Design the closed output end of a robot gear unit. The driven arm bolts to it. Datum: its face on a toothed steel ring.
1. The ring is 50.015 mm across; the flange centres on it without play. Its tooth gaps reach 36.4 mm. A 37.1 × 0.6 O-ring seals the joint.
2. The arm needs a pilot 36 h7, 2.5 mm high, and eight M3 bolts on a 44 mm circle at 45°, 75° and every 90° from each. They pass through the flange into M3 threads 6 mm below the datum.
3. Four more such threads on that circle, at 15° and every 90°, are free to hold the flange. No screw may stand above the arm's seat.
4. A free 2 mm dowel on that circle, at 60°, enters 3 mm.
5. Inside, a flexible toothed tube, 36.2 mm across at its lobes, ends 0.3 mm below the datum and may rise 0.3 mm. A 30 mm plate turns up to 0.4 mm above it.
6. A 5 × 13 × 4 shaft bearing ends 4.8 mm above the datum, with 120 N of thrust and 0.05 mm of float to set.
7. Loads: 54 N m, 74 N m of tilt. Height above the datum: 9 mm at most. Keep it light.

Lightness decides for aluminium, 6061-T6, turned from bar on both sides, milled and anodised.

A skirt 2.5 mm deep, bored to 50 mm, grips the steel ring by 0.015 mm. The plate is 5.5 mm thick. At the four spare places it is counterbored 3.3 mm, so that M3 cap heads of 3 mm lie below the arm's seat.

Underneath, a room 35.4 mm across and 1 mm deep frees the turning plate. It is chamfered out to 36.4 mm, because the tube's teeth rise toward its edge at the lobes. The O-ring groove fits between that chamfer and the bolt holes, on unbroken metal.

The bearing's pocket is 5.3 mm deep, 0.5 mm more than the bearing needs, which leaves room for a 0.45 mm shim and the float. A cone on the outside keeps 1.2 mm of metal over the pocket and 0.85 mm at its corner. Round it, a 4 mm recess inside the pilot takes out about 7 g.

CAD program (build123d, mm):

```python
"""Output flange. Origin: the face on the circular spline."""

from math import cos, radians, sin, tan
from build123d import *

CHAMFER = 0.5  # outer edges and lead-ins
BREAK = 0.3  # small edges and lead-ins
MOUTH = 0.25  # mouths of the holes in the output flange
CORNER = 0.3  # inside corners at the output pilot
BOLT_HOLE = 3.5  # for the user's M3 bolts
OUTPUT_PCD, OUTPUT_PLACES = 44, 12
OUTPUT_ANGLES = [(k + 0.5) * 360 / OUTPUT_PLACES for k in range(OUTPUT_PLACES)]
FLANGE_SCREW_ANGLES = OUTPUT_ANGLES[::3]
PIN_CLEAR = 2.1
OUTPUT_DOWEL_ANGLE = 60
OUTPUT_DOWEL_DEPTH = 3.5
FLANGE_GROOVE = (38.1, 1, 0.45)
UPPER_BEARING = (5, 13, 4)  # 695, clearance C3
SPLINE_D = 50
FLANGE_D, FLANGE_T, SKIRT_H = 54, 5.5, 2.5
PILOT_D, PILOT_BORE, PILOT_H = 36, 31, 2.5  # h7 pilot for the driven link
RECESS_DEPTH = 4
CONE_D, CONE_TOP_D, CONE_H = 18, 13, 2.5
COUNTERBORE_D, COUNTERBORE_DEPTH = 6.2, 3.3
ROOM_D, ROOM_H, POCKET_H = 35.4, 1, 5.3  # room for the wave generator and the flexspline's mouth, and the bearing's pocket
UP = (Align.CENTER, Align.CENTER, Align.MIN)
FLIP = Rot(180, 0, 0)


def polar(d, angle):
    """The point at that angle on a circle of diameter d."""
    return d / 2 * cos(radians(angle)), d / 2 * sin(radians(angle))


def spots(d, angles, z=0):
    """Places on a bolt circle."""
    return [Pos(*polar(d, a), z) for a in angles]


def rims(part, *where):
    """The round edges of a part at each (diameter, height)."""
    circles = part.edges().filter_by(GeomType.CIRCLE)
    return [e for e in circles if any(abs(2 * e.radius - d) < 0.001 and abs(e.arc_center.Z - z) < 0.001 for d, z in where)]


def band(mean_d, width, z):
    """A ring-shaped sketch at height z."""
    return Pos(0, 0, z) * Face(Wire.make_circle((mean_d + width) / 2), [Wire.make_circle((mean_d - width) / 2)])


def blind_hole(*steps):
    """A hole below z = 0 in steps of (diameter, depth), ending in the drill's point."""
    tops = [0, *(depth for _, depth in steps)]
    wall = [point for (d, depth), top in zip(steps, tops) for point in ((d / 2, -top), (d / 2, -depth))]
    section = [(0, 0), *wall, (0, -tops[-1] - steps[-1][0] / 2 / tan(radians(59)))]
    return Solid.revolve(Face(Wire.make_polygon([(r, 0, z) for r, z in section])), 360, Axis.Z)


top = FLANGE_T + PILOT_H
floor = top - RECESS_DEPTH
with BuildPart() as flange:
    with Locations((0, 0, -SKIRT_H)):
        Cylinder(FLANGE_D / 2, SKIRT_H + FLANGE_T, align=UP)
        Cylinder(SPLINE_D / 2, SKIRT_H, align=UP, mode=Mode.SUBTRACT)
    Cylinder(PILOT_D / 2, top, align=UP)
    with Locations((0, 0, top)):
        Hole(PILOT_BORE / 2, RECESS_DEPTH)
    with Locations((0, 0, floor)):
        Cone(CONE_D / 2, CONE_TOP_D / 2, CONE_H, align=UP)
    # Room for the wave generator, chamfered out past the flexspline's teeth, which its thrust lifts; the bearing's pocket under the cone
    Cylinder(ROOM_D / 2, ROOM_H, align=UP, mode=Mode.SUBTRACT)
    Cylinder(UPPER_BEARING[1] / 2, POCKET_H, align=UP, mode=Mode.SUBTRACT)
    chamfer(rims(flange, (FLANGE_D, FLANGE_T), (FLANGE_D, -SKIRT_H), (PILOT_D, top), (PILOT_BORE, top), (ROOM_D, 0)), CHAMFER)
    chamfer(rims(flange, (SPLINE_D, -SKIRT_H), (UPPER_BEARING[1], ROOM_H)), BREAK)
    fillet(rims(flange, (PILOT_D, FLANGE_T), (PILOT_BORE, floor)), CORNER)
    extrude(band(*FLANGE_GROOVE[:2], 0), FLANGE_GROOVE[2], mode=Mode.SUBTRACT)
    with Locations(spots(OUTPUT_PCD, OUTPUT_ANGLES)):
        Hole(BOLT_HOLE / 2)
    with Locations(spots(OUTPUT_PCD, FLANGE_SCREW_ANGLES, FLANGE_T)):
        Hole(COUNTERBORE_D / 2, COUNTERBORE_DEPTH)
    chamfer(rims(flange, (BOLT_HOLE, FLANGE_T), (COUNTERBORE_D, FLANGE_T)), MOUTH)
    with Locations(Pos(*polar(OUTPUT_PCD, OUTPUT_DOWEL_ANGLE)) * FLIP):
        add(blind_hole((PIN_CLEAR, OUTPUT_DOWEL_DEPTH)), mode=Mode.SUBTRACT)

result = flange.part
```
